- Closes the sawn end of a square tube in a lamp's arm, so that neither fingers nor the cord meet the raw edge.
- Datum: the pivot's centre in the tube's end.
- Tube: 10 x 10 mm outside, 8.4 inside, cut off 5 mm past the datum, with a 5.3 mm cross hole at the datum.
- A nylon barrel, 5.4 mm across, is pressed in through the hole from each side and reaches 3 mm past the tube's inner face. An M4 screw runs through both.
- Another tube's end turns about a parallel axis 15.2 mm away and sweeps a 7.5 mm radius, so this part has 7.7 mm from the datum.
- No load beyond handling.
- 240,000 a year, pushed in by hand.

At 240,000 a year this is a small PA6 moulding, and it shouldn't need a fastener of its own. I let the pivot's barrels hold it: the shank runs back past the pivot and has the same 5.3 mm cross hole, so the two pressed barrels pin it in the tube.

The shank is 8 mm square in section, 0.2 mm clear of the tube on each side, and its inner end is rounded about the pivot. Outside, the head is as wide as the tube and domed to a 7.5 mm radius about the pivot, so it clears the neighbouring end by 0.2 mm at any angle. The mould parts across the pivot hole, with 0.9 degrees of draft to both sides.

CAD program (CadQuery, mm):

```python
"""Bar cap. Covers the sawn end of a bar; the barrels of the friction washers pin it in the tube."""

import math

import cadquery as cq

BAR = 10
BAR_TAIL = 5
BARREL_HOLE = 5.3
BAR_CAP_R, BAR_CAP_SHANK = 7.5, 8  # a cap in each end of a bar, domed about the pivot
DRAFT = 0.9

dome_x = -math.sqrt(BAR_CAP_R**2 - (BAR / 2) ** 2)  # where the dome meets the bar's sides

cap = (
    cq.Workplane("XY")
    .moveTo(-BAR_TAIL, BAR / 2)
    .lineTo(dome_x, BAR / 2)
    .threePointArc((-BAR_CAP_R, 0), (dome_x, -BAR / 2))
    .lineTo(-BAR_TAIL, -BAR / 2)
    .close()
    .extrude(BAR / 2, both=True, taper=DRAFT)
)
shank = (
    cq.Workplane("XY")
    .moveTo(-BAR_TAIL - 1, BAR_CAP_SHANK / 2)
    .lineTo(0, BAR_CAP_SHANK / 2)
    .threePointArc((BAR_CAP_SHANK / 2, 0), (0, -BAR_CAP_SHANK / 2))
    .lineTo(-BAR_TAIL - 1, -BAR_CAP_SHANK / 2)
    .close()
    .extrude(BAR_CAP_SHANK / 2, both=True, taper=DRAFT)
)
barrel_hole = cq.Workplane("XY").circle(BARREL_HOLE / 2).extrude(BAR, both=True)

result = cap.union(shank).cut(barrel_hole)
```
